- Closes the lower rear of a cart that backs onto a charging dock.
- Datum: centre line and floor, seen in the cart's own left and right.
- Rear face 625 mm behind the cart's middle, sides at 400 mm. Corners are cut by 156 mm across and 90 mm along, turns rounded 40 mm. It meets the 2 mm front cover 500 mm behind the middle.
- A lid rests on its upper edge at 157 mm. A bumper strip is bonded on from 35 to 49 mm.
- Welded inside it: a ledge 20 mm wide and 2 mm thick, flush with the upper edge and screwed down on two posts 70 mm left and right; and at the foot two tabs, 170 mm left and right, that drop over dowels in the cart's base plate.
- Charging block: raised face 75 x 67 mm, centred 107 mm up, with M4 screws 48 mm sideways and 26 mm up and down from its centre.
- Service socket, 22 mm barrel: 170 mm left, 107 up. Key switch, 16 mm barrel: 170 mm right, 107 up.
- Dock switch M18: 110 mm left, 63 up. Bumper lead, 7.8 mm sleeve: 85 mm right, 42 up.
- Docking presses the block with 82 N.
- 200 a year, indoors.

Everything the dock and the fitter reach is on this face, so I make it a short piece of its own. All its openings are laser-cut in a small flat blank before the corners are rolled. It is then butt-welded to the front cover, and for a flush joint it has the same 2 mm thickness, in DC01.

The wall runs from 30 to 157 mm, behind the whole bumper strip and up to the lid.

The charging block shows through a 76 x 68 mm window with 4 mm corners, half a millimetre clear all round. Four 4.5 mm holes take its screws. Round holes of 22.3, 16.2 and 18.3 mm fit the socket, key switch and dock switch closely, so their nuts have full bearing. An 8 mm hole passes the bumper's lead behind the strip, where nothing can catch it.

The rolled corners alone don't make the wall stiff enough for docking, as the flat between them is 467 mm wide. Hinged there, a bare strip of 127 x 2 mm would bend by up to 82 x 467³ / (48 x 210 000 x 85) = 10 mm. The ledge holds it: it lies edge-on to the push, and even with all 82 N in its middle and no posts it would give only 82 x 467³ / (48 x 210 000 x 1333) = 0.6 mm. The tabs hold the foot. So the wall must not be used without its ledge and tabs.

CAD program (CadQuery, mm):

```python
"""Skirt rear."""

import math
import cadquery as cq

WIDTH, LENGTH = 800, 1250
CORNER_CUT, CORNER_ANGLE, CORNER_R = 90, 30, 40  # each corner is cut back along the side, at this angle to the end
COVER_T = 2
SKIRT_Z = 30
WAIST_Z = 159
WAIST_Y = 500  # the front cover ends here
BUMPER_Z = 35
BUMPER_H = 14
BUMPER_LEAD = 8
BUTTON_HOLE = 16.2
TAB_X = 170
PAD_WINDOW = (76, 68)
PAD_FIXINGS = (48, 26)
SERVICE_X = 170
SOCKET_D = 22
DOCK_SWITCH, DOCK_SWITCH_AT = (18, 14, 46), (110, 63)  # thread, length outside and inside the skirt's face
CONTACT_Z = 107
SLOT_Z = WAIST_Z - COVER_T
CLEAR = {3: 3.4, 4: 4.5, 5: 5.5, 6: 6.6, 8: 9, 10: 11, 12: 12.5}  # clearance holes
SIDES, ENDS = (1, -1), (-1, 1)  # left, right; front, rear


def corners(x, y, about=(0, 0)):
    return [(about[0] + sx * x, about[1] + sy * y) for sx in SIDES for sy in ENDS]


def body(bottom, top, inset=0):
    """The cart's plan, raised from bottom to top."""
    side, end = WIDTH / 2, LENGTH / 2
    cut_x = CORNER_CUT / math.tan(math.radians(CORNER_ANGLE))
    return (
        cq.Workplane("XY", origin=(0, 0, bottom))
        .polyline(octagon(side, end, cut_x, CORNER_CUT, inset))
        .close()
        .extrude(top - bottom)
        .edges("|Z")
        .fillet(CORNER_R - inset)
    )


def octagon(x, y, cut_x, cut_y, inset=0):
    """Corners of a rectangle 2x by 2y with its corners cut, moved in by inset, anticlockwise."""
    slant = math.atan2(cut_y, cut_x)
    low, high = (x - inset, y - cut_y - inset * math.tan(math.pi / 4 - slant / 2)), (x - cut_x - inset * math.tan(slant / 2), y - inset)
    half = [low, high, (-high[0], high[1]), (-low[0], low[1])]
    return half + [(-a, -b) for a, b in half]


def rear_wall(bottom, top):
    """The short rear length of a cover's wall."""
    rear = cq.Workplane("XY", origin=(0, WAIST_Y, bottom)).box(2 * WIDTH, LENGTH, top - bottom, centered=(True, False, False))
    return body(bottom, top).cut(body(bottom, top, COVER_T)).intersect(rear)


pad_window = (
    cq.Workplane("XZ", origin=(0, 0, CONTACT_Z))
    .rect(*PAD_WINDOW)
    .extrude(-LENGTH)
    .edges("|Y")
    .fillet(4)
)
part = rear_wall(SKIRT_Z, SLOT_Z).cut(pad_window)  # charging pads

for d, points in (
    (CLEAR[4], corners(*PAD_FIXINGS, about=(0, CONTACT_Z))),
    (SOCKET_D + 0.3, [(SERVICE_X, CONTACT_Z)]),  # service socket
    (BUTTON_HOLE, [(-SERVICE_X, CONTACT_Z)]),  # key switch
    (DOCK_SWITCH[0] + 0.3, [DOCK_SWITCH_AT]),
    (BUMPER_LEAD, [(-TAB_X / 2, BUMPER_Z + BUMPER_H / 2)]),  # the bumper's lead
):
    part = part.cut(cq.Workplane("XZ").pushPoints(points).circle(d / 2).extrude(-LENGTH))

result = part
```
